- Job: the left-hand lengthwise member in the welded frame of a walk-behind concrete machine. Distances run from its rear end.
- It lies on a 4.76 mm steel floor plate. Sheet panels close the frame at both ends, 757.2 mm apart inside.
- Two 25.4 mm square posts stand on it, centred at 12.7 and 369.5 mm, with their feet 50.8 mm above the floor plate. Two 25.4 mm cross bars lie on it at 585.1 and 744.5 mm.
- A battery tray, 22 kg when loaded, rests on it and on the opposite rail, between the posts.
- A standoff with a 10 mm long M5 stud screws into its outer side at 667.1 mm, 25.4 mm above the floor plate.
- Load: the front wheels push up with 0.6 kN on this rail. Their axle is at 767 mm, 82 mm ahead of the kingpin that joins them to the frame; allow double for bumps.
- Wet concrete splashes it.
- 40 a year.

The front wheels bend the rail upward about the front post, whose front face is at 382 mm: 600 N x 0.385 m = 231 N m, doubled over bumps.

Box tube of 25.4 x 50.8 x 3.175 mm in S235 stands on edge. Its section modulus is about 5,000 mm³, so the stress is 46 MPa, or 92 MPa with the bump. The width matches the posts, so their walls stand over the rail's walls and weld to them directly.

The tube is sawn to 757.2 mm and needs no end work. A 3.2 mm wall holds only four M5 threads, so the standoff gets a rivet nut in a 7 mm hole. A 0.5 mm countersink lets the nut sit flush, and the standoff seats flat on the tube. Powder coating with the frame keeps the slurry off.

The model, in build123d:

```python
"""Left rail. X runs forward from the rear axle, which is 107.1 mm ahead of the rail's rear end; Y points to its outer side, and Y and Z start at the tube's middle."""

from build123d import *

T2 = 1.9
T5 = 4.76
TUBE, TUBE_WALL, TUBE_R, RAIL_H = 25.4, 3.175, 4.8, 50.8
RIVET_NUT = {4: (6, 9, 4.5), 5: (7, 10, 5.5), 6: (9, 11.5, 6.5)}  # hole, length as set, thread
REAR = -112
NOSE = 655
BOTTOM = 518
RECESS = 3
HINGE_Z = (700, 1148)
HINGE_SCREW = 16
BACK = REAR + RECESS + T2
FRONT = NOSE - RECESS - T2
FLOOR = BOTTOM + RECESS
DECK = FLOOR + T5
RAIL_TOP = DECK + RAIL_H
FRONT_SCREW_Z = (830, 1070)
REAR_SCREW_Z = 920
SHELL_Z, BUFFER_Z, CATCH_Z, RAIL_STUD = (680, 1268), (850, 1190), 700, (560, DECK + RAIL_H / 2)
BATTERY_AT = (80, 14, RAIL_TOP + T2)
BRACKET_Z = (660, 1278)
BRACKET_SCREWS = (26, 52)
X, Y, Z = Vector(1, 0, 0), Vector(0, 1, 0), Vector(0, 0, 1)
DOWN = (Align.CENTER, Align.CENTER, Align.MAX)
SIDES = (-1, 1)


def aim(spot, way):
    """A place at spot whose z points that way."""
    return Location(Plane(spot, z_dir=way))


def holes(d, depth, way, *spots):
    """Holes in a face that looks that way."""
    with Locations(*[aim(s, way) for s in spots]):
        Cylinder(d / 2, depth, align=DOWN, mode=Mode.SUBTRACT)


def rivet_holes(nuts):
    """Holes in a tube's wall for flush rivet nuts, each (size, face, spot)."""
    for size, face, spot in nuts:
        hole = RIVET_NUT[size][0]
        holes(hole, TUBE_WALL, face, spot)
        with Locations(aim(spot, face)):
            Cone(hole / 2, hole / 2 + 0.5, 0.5, align=DOWN, mode=Mode.SUBTRACT)


def box_tube(w, h, length, plane, r=TUBE_R):
    """Welded steel tube has round corners, extruded aluminium next to none."""
    with BuildSketch(plane) as sketch:
        RectangleRounded(w, h, r)
        if r > TUBE_WALL:
            RectangleRounded(w - 2 * TUBE_WALL, h - 2 * TUBE_WALL, r - TUBE_WALL, mode=Mode.SUBTRACT)
        else:
            Rectangle(w - 2 * TUBE_WALL, h - 2 * TUBE_WALL, mode=Mode.SUBTRACT)
    extrude(sketch.sketch, length)


BRACKET_HOLES = [z - s for z in BRACKET_Z for s in BRACKET_SCREWS]
HINGE_HOLES = [z + s * HINGE_SCREW for z in HINGE_Z for s in SIDES]


def up_post(*rows):
    """A post's rivet nuts; each row is (size, face, heights)."""
    return [(size, face, face * TUBE / 2 + Z * (z - RAIL_TOP)) for size, face, heights in rows for z in heights]


TUBE_NUTS = {  # the tubes' walls are too thin to tap
    "Right rail": [(5, -Y, (RAIL_STUD[0], -TUBE / 2, 0)), (6, Z, (BATTERY_AT[0], 0, RAIL_H / 2))],
    "Left rail": [(5, Y, (RAIL_STUD[0], TUBE / 2, 0))],
    "Right rear post": up_post((6, -X, BRACKET_HOLES), (5, -X, [REAR_SCREW_Z]), (4, -X, HINGE_HOLES)),
    "Left rear post": up_post((6, -X, BRACKET_HOLES), (5, -X, [REAR_SCREW_Z]), (5, Y, SHELL_Z), (6, Y, BUFFER_Z)),
    "Right front post": up_post((5, X, FRONT_SCREW_Z), (5, -Y, [CATCH_Z])),
    "Left front post": up_post((5, X, FRONT_SCREW_Z), (5, Y, SHELL_Z), (6, Y, BUFFER_Z)),
}
name = "Left rail"

with BuildPart() as tube:
    box_tube(TUBE, RAIL_H, FRONT - BACK, Plane.YZ.offset(BACK))
    rivet_holes(TUBE_NUTS[name])

result = tube.part
```
